- When a drone's arms are folded, each arm's free end needs support from the next arm's fold joint. This bracket gives it.
- Datum: the arm's axis at the fold joint, x outward along the arm, y to the side, z up.
- It mounts on a ring of 23 mm radius that runs from x = -14 to 6.5. Two M3 threads point along y, at x = 0 and z = ±11.
- A locking sleeve turns from x = 8.5 outward; stay clear of it.
- The folded arm is a barrel whose underside is at z = -20. Seen from above it slants at 45 degrees, nearer to this arm as x grows, and its lowest line passes over x = 5, y = 58. A small stud on it comes down at x = -1.5, y = 53. A rubber pad, 12 x 14 x 3 mm, goes between, centred at y = 51.
- Load: 1.25 kg of folded arm at 3 g, say 40 N, on rough roads.
- Outdoors. 800 a year.

At 800 a year a small mould pays, and glass-filled nylon is stiff enough for 40 N. The shape is one profile seen along the arm, 12 mm wide, so the tool parts at mid-width and drafts 0.6 degrees both ways. The width ends at x = 6, 2.5 mm short of the sleeve.

A saddle wraps the ring, but a round seat can't stop the bracket from turning about the arm's axis. The upper screw's pull does that: at most 40 x 58 / 11 = 211 N, which is little for an M3. From the saddle a finger reaches out to y = 58 with its top at z = -22. With the pad on, the surface is at -19, so the barrel presses up to 1 mm into the rubber, at the pad's outer corner, and doesn't rattle.

The finger is 5.4 mm deep at its root. With the load at the tip at worst, 31 mm out, the stress is 40 x 31 / 58 = 21 MPa. It thins towards the tip, where the moment fades. A round hole lightens the thick corner between saddle and finger. The two 3.4 mm screw holes run across the draw, so they are drilled in a jig.

The model, in CadQuery:

```python
"""Arm rest."""

import math
import cadquery as cq

CLEAR = {2.5: 2.9, 3: 3.4, 4: 4.5, 5: 5.5}
RING_R = 23
REST_W, REST_T, REST_ROOT, REST_TIP, REST_Z, REST_SCREW_Z, REST_SEAT = 12, 4, 5.4, 58, -22, 11, 24
TAPER = 0.6


def polar(r, degrees):
    return r * math.cos(math.radians(degrees)), r * math.sin(math.radians(degrees))


def rest_moulding():
    back = RING_R + REST_T
    half = REST_W / 2
    draft = half * math.tan(math.radians(TAPER))
    foot = (9, -math.sqrt(RING_R**2 - 9**2))
    head = (14, math.sqrt(RING_R**2 - 14**2))
    section = (
        cq.Workplane("YZ")
        .polyline([
            foot, (9, REST_Z - 1.4), (back, REST_Z - REST_ROOT), (REST_TIP - 2, REST_Z - REST_T), (REST_TIP, REST_Z - 2), (REST_TIP, REST_Z), (back - 1, REST_Z),
            (REST_SEAT, REST_Z + 3), (REST_SEAT, -7), (back, -4), (back, 4), (REST_SEAT, 7), (REST_SEAT, 16), (17, 21), (14, 21), head,
        ])
        .threePointArc((RING_R, 0), foot)
        .close()
        .val()
    )
    # the section narrows from the middle plane to each side
    side = section.offset2D(-draft, "intersection")[0].translate(cq.Vector(half, 0, 0))
    body = cq.Workplane(obj=cq.Solid.makeLoft([section, side], True))
    y, z = polar(RING_R + 4.7, -47)
    eye = cq.Solid.makeCone(2.8, 2.8 + draft, half, cq.Vector(0, y, z), cq.Vector(1, 0, 0))
    return body.cut(cq.Workplane(obj=eye)).mirror("YZ", union=True)


screw_holes = (
    cq.Workplane("XZ", origin=(0, REST_SEAT, 0))
    .pushPoints([(0, -REST_SCREW_Z), (0, REST_SCREW_Z)])
    .circle(CLEAR[3] / 2)
    .extrude(8)
)

result = rest_moulding().cut(screw_holes)
```
